A palletizer's vacuum gripper hangs on a steel stem. I need the piece at the stem's lower end that spreads the load onto the gripper.

Take the stem's axis as datum. The stem is 32 mm across and ends in a spigot 27 mm in diameter and 6 mm long. The gripper's flat top is 130 mm wide and has four M6 threads, 10 mm deep, at x = ±38 and y = ±45 mm. An ejector on the gripper begins 94 mm from the axis in x.

At its upper end the stem is held by four M6 cap screws on a 50 mm circle, the first at 22.5° from x. They are tightened from below with a long 5 mm hexagon key, before the gripper is fitted, and this piece lies in the key's way.

A 20 kg carton pulls down with 280 N and, when the arm brakes, tilts the joint with 15 N m. 300 a year, indoors, with some splashing.

All the interfaces lie in one plane, so a flat plate does the job: S235, which welds to the steel stem, laser-cut 8 mm thick and then tumbled to take the edges off. Bare S235 would rust from the splashes, so the plate is painted together with the stem after welding.

It is 108 mm square with 6 mm corners. That leaves 9 mm from the outer screws to the edge and stays well clear of the ejector. The 27.4 mm hole in the middle takes the stem's spigot, so the stem centres itself for welding.

Four 6.6 mm holes take the gripper's screws. The tilt is worst along a diagonal, where opposite screws stand 118 mm apart: one of them then carries about 280 / 4 + 15 / 0.118 = 200 N, little for an M6.

Four more holes, 8 mm across, lie on the 50 mm circle directly under the upper screws. A 5 mm key measures 5.8 mm over its corners, so it passes freely. These holes begin 5 mm outside the stem, which leaves room for the weld.

The part in CadQuery (millimetres):

```python
"""Stem foot."""

import cadquery as cq

CLEAR = {3: 3.4, 4: 4.5, 5: 5.5, 6: 6.6, 8: 9, 10: 11, 16: 17.5}


def grid(x, y):
    return [(i * x, k * y) for i in (-1, 1) for k in (-1, 1)]


TOOL_FLANGE = dict(count=4, pcd=50, start=22.5)  # ISO 9409-1-50-4-M6
STEM_SPIGOT = 27
STEM_FOOT, STEM_FOOT_T, RIB_Y = 108, 8, 45
STEM_BOLTS = grid(38, RIB_Y)

foot = (
    cq.Workplane("XY")
    .box(STEM_FOOT, STEM_FOOT, STEM_FOOT_T, centered=(True, True, False))
    .edges("|Z")
    .fillet(6)
    .faces(">Z")
    .workplane(origin=(0, 0, 0))
    .hole(STEM_SPIGOT + 2 * 0.2)
    .pushPoints(STEM_BOLTS)
    .hole(CLEAR[6])
    # the key reaches the flange's screws through these
    .polarArray(TOOL_FLANGE["pcd"] / 2, TOOL_FLANGE["start"], 360, TOOL_FLANGE["count"])
    .hole(2 * 4)
)

result = foot
```
